Upper half of the split housing round the pulley-end shaft bearing of a quarry jaw crusher. Datum: shaft axis and bearing mid-plane; x outward, y forward.
- Bearing: 320 mm outside, 108 mm wide, greased through a groove at x 0. The housing stops it inboard, with 0.3 mm play.
- Lower half: flat joint at axis height, 534 × 125 mm; 406 × 184 mm at the housing. M24 studs at x ±32, y ±235; 16 mm dowels at x 0, y ±235, standing 20 mm proud.
- Seal ring on the shaft: 180 mm body, two 204 mm fins 3 mm wide, centred at x −80.5 and −66.5. No rubbing.
- End cover at x +94: 406 mm flange, M12 screws on a 356 mm circle, at 30, 90 and 150 degrees.
- Crushing forces (294 kN rated, about 965 kN in a steel jam) slant downward.
- Outdoors, in rock dust. Craned off for bearing changes.
- 40 a year.

The crushing force goes down into the lower half, so the cap's work is to keep the bearing's seat round and the dust out. It is cast in steel, with a wall of 203 − 160 = 43 mm round the seat.

The seat is line-bored with the cap bolted to its own frame. Two reamed dowel holes bring the cap back to that position after each bearing change. The 26 mm stud holes alone would let it shift by 1 mm.

A shoulder 0.3 mm from the bearing stops it inboard. Beyond that, a 183 mm bore and two 207 mm grooves leave 1.5 mm round the seal ring and its fins. The fins can enter these grooves only because the housing is split.

A 6 mm passage leads from an M10 × 1 nipple to the bearing's groove. Three M12 threads, 30 mm deep, take the cover. At about 6.3 dm³ × 7.85 = 49 kg the cap needs a hook, so it has a cast lifting eye. The eye stands at x −8, within 1 mm of the centre of mass and 135 mm above it, so the cap hangs level. At x +17, 25 mm farther outboard, it would hang over 10° askew and bind on the studs, whose holes allow only 2 mm in 60, or 2°.

The part in CadQuery (millimetres):

```python
"""Right bearing cap."""

from math import cos, radians, sin
import cadquery as cq

HALF_WIDTH = 690
WALL_IN = 565
RIB_R = 5
ROOT_R = 12
SPOT = 2
HOUSING_X, HOUSING_R = (538, 722), 203
CAP_HALF, CAP_LUG = 267, 62
STUD_PITCH = 64
STUD_Y = 235
DOWEL = 16
DOWEL_DEPTH = 22
CAP_EYE_X, CAP_EYE_Z, CAP_EYE_R, CAP_EYE_HOLE, CAP_EYE_THICK = 620, 216, 40, 38, 24  # over the centre of mass, so that the cap hangs level
CAP_NIPPLE_ANGLE = 115
COVER_BOLTS, COVER_CIRCLE, COVER_TAP = 6, 178, 30
END_PLAY = 0.3
FLOAT = 3  # the pulley's bearing locates the shaft; the flywheel's bearing and the housings' labyrinths have so much room each way
SHOULDER = 14  # what bears on a bearing's outer ring
NIPPLE_D = 10
NIPPLE_SPOT = 26
NIPPLE_SINK = 4
NIPPLE_TAP = 8
GREASE_WAY = 6
BEARING_OD = 320
FRAME_BEARING_X = 574
FRAME_BEARING_W = 108
FRAME_RING_D = 180
SEAL_GAP = 1.5
FIN_XS, FIN, FIN_D = (546, 560), 3, 204  # the frame ring's fins, which run in grooves of the split housing
STUD_D = 24
COVER_BOLT_D = 12
CLEAR = {12: 13.5, 16: 17.5, 20: 22, 24: 26}
SPOT_FACE = {20: 40, 24: 48, 36: 71}


def heading(angle):
    """The direction in the side view at an angle from +y toward +z."""
    return cq.Vector(0, cos(radians(angle)), sin(radians(angle)))


BEARING_MID = FRAME_BEARING_X + FRAME_BEARING_W / 2
COVER_ANGLES = [360 / COVER_BOLTS * (k + 0.5) for k in range(COVER_BOLTS)]

HOUSING_BORES = [
    (BEARING_OD, FRAME_BEARING_X - END_PLAY, HOUSING_X[1]),
    (BEARING_OD - 2 * SHOULDER, FRAME_BEARING_X - FLOAT, HOUSING_X[1]),
    (FRAME_RING_D + 2 * SEAL_GAP, *HOUSING_X),
]
HOUSING_GROOVES = [(FIN_D + 2 * SEAL_GAP, x - FLOAT, x + FIN + FLOAT) for x in FIN_XS]
CAP_PORT = cq.Plane(
    origin=heading(CAP_NIPPLE_ANGLE) * (HOUSING_R - NIPPLE_SINK),
    xDir=(1, 0, 0),
    normal=heading(CAP_NIPPLE_ANGLE),
)


def lifting_eye(height, radius, hole, thick):
    """A cast arch in the side view, its hole at a height over the origin."""
    foot = height - radius
    return (
        cq.Workplane("YZ")
        .moveTo(-radius, foot)
        .lineTo(radius, foot)
        .lineTo(radius, height)
        .threePointArc((0, height + radius), (-radius, height))
        .close()
        .moveTo(0, height)
        .circle(hole / 2)
        .extrude(thick / 2, both=True)
        .faces("|X")
        .edges("not <Z")
        .fillet(0.4 * thick)
    )


def cap_casting():
    """The right cap before it is bored and drilled; origin on the shaft's axis in the middle of the bearing."""
    x_in, x_out = WALL_IN - BEARING_MID, HALF_WIDTH - BEARING_MID
    lugs = (
        cq.Workplane("XY", origin=((x_in + x_out) / 2, 0, 0))
        .box(x_out - x_in, 2 * CAP_HALF, 2 * CAP_LUG)
        .edges()
        .fillet(RIB_R)
    )
    barrel = (
        cq.Workplane(cq.Plane(origin=(HOUSING_X[0] - BEARING_MID, 0, 0), xDir=(0, 0, -1), normal=(1, 0, 0)))
        .circle(HOUSING_R)
        .extrude(HOUSING_X[1] - HOUSING_X[0])
    )

    # roots of the lugs on the barrel
    root_y = (HOUSING_R**2 - CAP_LUG**2) ** 0.5
    left = cq.selectors.BoxSelector(
        (x_in - 1, -HOUSING_R - 1, -CAP_LUG - 1), (x_out + 1, -root_y + 1, CAP_LUG + 1), boundingbox=True
    )
    right = cq.selectors.BoxSelector(
        (x_in - 1, root_y - 1, -CAP_LUG - 1), (x_out + 1, HOUSING_R + 1, CAP_LUG + 1), boundingbox=True
    )
    cap = lugs.union(barrel).edges(left + right).fillet(ROOT_R)

    upper_half = cq.Workplane("XY").box(3 * HOUSING_R, 3 * CAP_HALF, 2 * HOUSING_R, centered=(True, True, False))
    cap = cap.intersect(upper_half)

    # lifting eye, with its feet rounded into the barrel
    eye_x = CAP_EYE_X - BEARING_MID
    eye = lifting_eye(CAP_EYE_Z, CAP_EYE_R, CAP_EYE_HOLE, CAP_EYE_THICK).translate((eye_x, 0, 0))
    feet = cq.selectors.BoxSelector(
        (eye_x - CAP_EYE_THICK / 2 - 1, -CAP_EYE_R - 1, HOUSING_R - 8),
        (eye_x + CAP_EYE_THICK / 2 + 1, CAP_EYE_R + 1, HOUSING_R + 3),
        boundingbox=True,
    )
    cap = cap.union(eye).edges(feet).fillet(4)

    return cap.cut(cq.Workplane(CAP_PORT).circle(NIPPLE_SPOT / 2).extrude(ROOT_R))


cap = cap_casting()

# room for the bearing, the frame ring and its fins
for d, inner, outer in HOUSING_BORES + HOUSING_GROOVES:
    cap = cap.cut(cq.Workplane("YZ", origin=(inner - BEARING_MID, 0, 0)).circle(d / 2).extrude(outer - inner))

# stud holes and their spot faces
studs = cq.Workplane("XY", origin=(0, 0, CAP_LUG - SPOT)).rarray(STUD_PITCH, 2 * STUD_Y, 2, 2)
cap = cap.cut(studs.circle(CLEAR[STUD_D] / 2).extrude(-CAP_LUG))
cap = cap.cut(studs.circle(SPOT_FACE[STUD_D] / 2).extrude(ROOT_R))

# dowel holes
cap = cap.cut(
    cq.Workplane("XY").pushPoints([(0, STUD_Y), (0, -STUD_Y)]).circle(DOWEL / 2).extrude(DOWEL_DEPTH)
)

# tapped holes for the cover
cover_points = [
    (COVER_CIRCLE * cos(radians(a)), COVER_CIRCLE * sin(radians(a))) for a in COVER_ANGLES if a < 180
]
cap = cap.cut(
    cq.Workplane("YZ", origin=(HOUSING_X[1] - BEARING_MID, 0, 0))
    .pushPoints(cover_points)
    .circle(COVER_BOLT_D / 2)
    .extrude(-COVER_TAP)
)

# M10 x 1 thread (DIN 71412) and passage under the nipple's seat
cap = cap.cut(cq.Workplane(CAP_PORT).circle(NIPPLE_D / 2).extrude(-NIPPLE_TAP))
cap = cap.cut(cq.Workplane(CAP_PORT).circle(GREASE_WAY / 2).extrude(-(HOUSING_R - BEARING_OD / 2)))

result = cap
```
